Design the rod that carries a small air cylinder's thrust to a tool. Measure from its nose.

- It slides in a 6 H7 aluminium bearing and a rubber lip seal, 5.66 mm inside when free. The seal is pushed on over the nose.
- The tool is held by an M3 screw with 6 mm of full thread; a 5 mm spanner holds the rod meanwhile, on the first 3 mm.
- A spacer with a 4.1 mm hole, 4.2 mm long, seats on the rod at 30 mm.
- Behind it comes the piston: hole 4 H6, 7.6 mm long, countersunk to 6.2 mm at 90 degrees at its back. The joint is permanent and airtight, and nothing may stand beyond the piston's back, at 41.8 mm.
- Thrust 113 N; blows at the stops pull the piston joint with up to 390 N.
- Indoor air, -10 to 60 °C.

The rod stands in the open air and is rubbed by a seal, so it is 304 stainless steel, turned and then ground to 5.96 h7 and Ra 0.2.

At 30 mm it steps down to a 4.03 mm spigot. The step seats the spacer, and the spigot is a press fit in the 4 mm piston hole. Its end is staked into the countersink as a 5.8 mm head, 0.2 mm inside the piston's back. A screw joint would need locking and a seal. The pull of 390 N puts 390 / 12.8 = 30 MPa on the spigot.

The nose has an M3 hole, drilled 8 mm deep and threaded for 7, to give 6 mm of full thread. The flats are 5 mm across and 3 mm long. A square shoulder behind them could cut the seal, so only its first 0.2 mm is square, which is 5.4 mm across and passes inside the lip. A 30 degree ramp lifts the rubber over the rest.

The model, in build123d:

```python
"""Piston rod. As staked, or with the straight spigot of the same volume that it has before.

Its nose is at z = 0 and the rod runs toward -Z. A name that ends in _AT is a depth behind the front face of the cylinder's body, rod in; add NOSE to measure it from the nose.
"""

from math import radians, tan
from build123d import *

STROKE = 15
ROD = 6
TRAVEL = STROKE + 0.4  # from bumper to bumper: the stroke is 15 +1/0, whatever the pieces' scatter
BREAK = 0.2
LEAD_IN = 30  # degrees, on every edge that a seal passes
FLOOR_AT = 39  # closed rear wall
POINT = 140  # carbide drills
BUMPER_T = 2
BOSS_L = 1.3
BUMPER_PROUD = BUMPER_T - BOSS_L  # what it can give before metal meets
STOP_AT = 11.1  # face of the cylinder's front bumper, the stop of the outward stroke
SPACER_AT = STOP_AT + TRAVEL
MAGNET_T = 2.5
SPACER_T = 1.5
HUB_L = MAGNET_T + 0.2
PISTON_AT = SPACER_AT + SPACER_T + HUB_L
PISTON_L = FLOOR_AT - BUMPER_PROUD - PISTON_AT
PISTON_HOLE = 4
PISTON_SINK = 6.2
NOSE = 3.5  # stands before the body, rod in
ROD_D, ROD_L = ROD - 0.04, NOSE + SPACER_AT
FLATS = 5
FLATS_L = 3
NOSE_CHAMFER = 0.25
FLATS_STEP = 0.2  # the square part of each flat's shoulder, which passes inside the rod seal's lip; a ramp lifts the lip over the rest
TOOL_D, TOOL_PITCH, TOOL_THREAD, TOOL_DRILLED, TOOL_SINK = 3, 0.5, 7, 8, 3.3  # M3 x 0.5 for the tool; 6 of full thread and the tap's lead
SPIGOT_D, STAKE_D = PISTON_HOLE + 0.03, 5.8  # pressed into the piston and staked by orbital riveting
SPIGOT_L = PISTON_AT + PISTON_L - SPACER_AT - (PISTON_SINK - STAKE_D) / 2


def ramp(rise):
    """Length of a seal's lead-in that rises so far."""
    return rise / tan(radians(LEAD_IN))


def point(d):
    """Length of a drill's point."""
    return d / 2 / tan(radians(POINT / 2))


def half_section(*corners):
    """A face through (radius, z) corners, to be revolved about Z."""
    with BuildSketch(Plane.XZ, mode=Mode.PRIVATE) as section:
        Polygon(*corners, align=None)
    return section.sketch


def tapped_hole(d, pitch, thread, drilled, sink, flat=False):
    """Half section of a blind tapped hole that goes down from z = 0."""
    core = d - pitch
    return half_section((0, 0), (sink / 2, 0), (d / 2, (d - sink) / 2), (d / 2, -thread), (core / 2, -thread), (core / 2, -drilled), (0, -drilled - (0 if flat else point(core))))


staked = True

r, head = SPIGOT_D / 2, STAKE_D / 2
rise, end = head - r, -ROD_L - SPIGOT_L
spare = rise * ((r * r + r * head + head * head) / (3 * r * r) - 1)
tail = [(r, end + rise), (head, end), (0, end)] if staked else [(r, end - spare + BREAK), (r - BREAK, end - spare), (0, end - spare)]
with BuildPart() as rod:
    revolve(half_section((0, 0), (ROD_D / 2 - NOSE_CHAMFER, 0), (ROD_D / 2, -ramp(NOSE_CHAMFER)), (ROD_D / 2, -ROD_L), (r, -ROD_L), *tail), Axis.Z)
    revolve(tapped_hole(TOOL_D, TOOL_PITCH, TOOL_THREAD, TOOL_DRILLED, TOOL_SINK), Axis.Z, mode=Mode.SUBTRACT)
    # Spanner flats, each with a ramp for the rod seal
    flat, step = FLATS / 2, FLATS / 2 + FLATS_STEP
    with BuildSketch(Plane.XZ):
        Polygon((flat, 0), (flat, -FLATS_L), (step, -FLATS_L), (ROD, -FLATS_L - ramp(ROD - step)), (ROD, 0), align=None)
        mirror(about=Plane.YZ)
    extrude(amount=ROD, both=True, mode=Mode.SUBTRACT)

result = rod.part
```
